Four of these go in each exoskeleton, two per ankle, 400 a year. Each passes a spring's force to the ankle and also acts as its end stop.

With the foot level, a hardened roller, 8 mm in diameter and 12 mm long, touches the piece's top face 12 mm below the ankle pivot. The piece slides upright in a 12 mm bore that ends in a shoulder 24 mm below the pivot; below that the duct is 16.5 mm wide. The spring must hold it up against that shoulder. The die spring suits a 16 mm hole and an 8 mm rod, is 44 mm long when free, and may be compressed by 13.2 mm. It stands on a hardened screw plug whose height we adjust.

The stroke is 4.6 mm at the front and 6.0 mm at the rear, and at its end the piece must land on the plug. With the wearer's weight on the ball of the foot, the roller then presses with 11.4 kN, about 1.3 mm off the piece's centre, and slides a little across the face as the ankle turns.

The stop load decides the material. A roller of 4 mm radius pressing 11.4 kN over about 11 mm of face gives roughly 3,000 MPa of contact pressure. Bearing steel at 60 HRC bears about 4,000; soft or merely tempered steel would dent. I turn the piece from both ends, harden it, and grind the nose and its face, where it slides.

The nose is 11.95 mm in diameter and 12 mm long, so its face meets the roller exactly when the collar rests on the shoulder. For that the nose has a run-out groove right beside the collar, 1 mm wide and 0.2 mm deep. In a plain corner a grinding wheel leaves a radius of some 0.2 mm, and on that the bore's edge would hold the collar about 0.1 mm off. I turn the groove before hardening, with a tool corner of 0.2 mm at most, so that its own radius stays clear of the bore's edge. The collar, 16 mm by 3 mm, takes the spring and clears the duct by 0.25 mm a side.

Below it a 7.8 mm stem runs through the spring as its guide and as the stop. Its 32 mm length sets the spring's shortest length: 44 − 32 = 12 mm of compression, inside the 13.2 allowed. The stem then carries 11,400 / 47.8 = 238 MPa, or about 560 MPa if it also bears the whole 1.3 mm offset, still low for this steel.

The model, in CadQuery:

```python
"""Ankle plunger. z runs upward from its top face, which lies 12 mm below the ankle pivot when the foot is level."""

import cadquery as cq

PLUNGER_D = 12
PLUNGER_L = 12
COLLAR_D = 16
COLLAR_T = 3
STEM_D = 7.8
STEM_L = 32
RUNOUT_W = 1  # a groove beside the collar, where the grinding wheel runs out
RUNOUT_DEPTH = 0.2

plunger_r = PLUNGER_D / 2 - 0.025

stem = (
    cq.Workplane("XY", origin=(0, 0, -PLUNGER_L - COLLAR_T - STEM_L))
    .circle(STEM_D / 2)
    .extrude(STEM_L)
    .faces("<Z")
    .edges()
    .chamfer(0.3)
)

collar = (
    cq.Workplane("XY", origin=(0, 0, -PLUNGER_L - COLLAR_T))
    .circle(COLLAR_D / 2)
    .extrude(COLLAR_T)
    .edges("%CIRCLE")
    .chamfer(0.3)
)

plunger = (
    cq.Workplane("XY", origin=(0, 0, -PLUNGER_L))
    .circle(plunger_r)
    .extrude(PLUNGER_L)
    .faces(">Z")
    .edges()
    .chamfer(0.3)
)

runout = (
    cq.Workplane("XY", origin=(0, 0, -PLUNGER_L))
    .circle(COLLAR_D / 2)
    .circle(plunger_r - RUNOUT_DEPTH)
    .extrude(RUNOUT_W)
)

result = plunger.cut(runout).union(collar).union(stem)
```
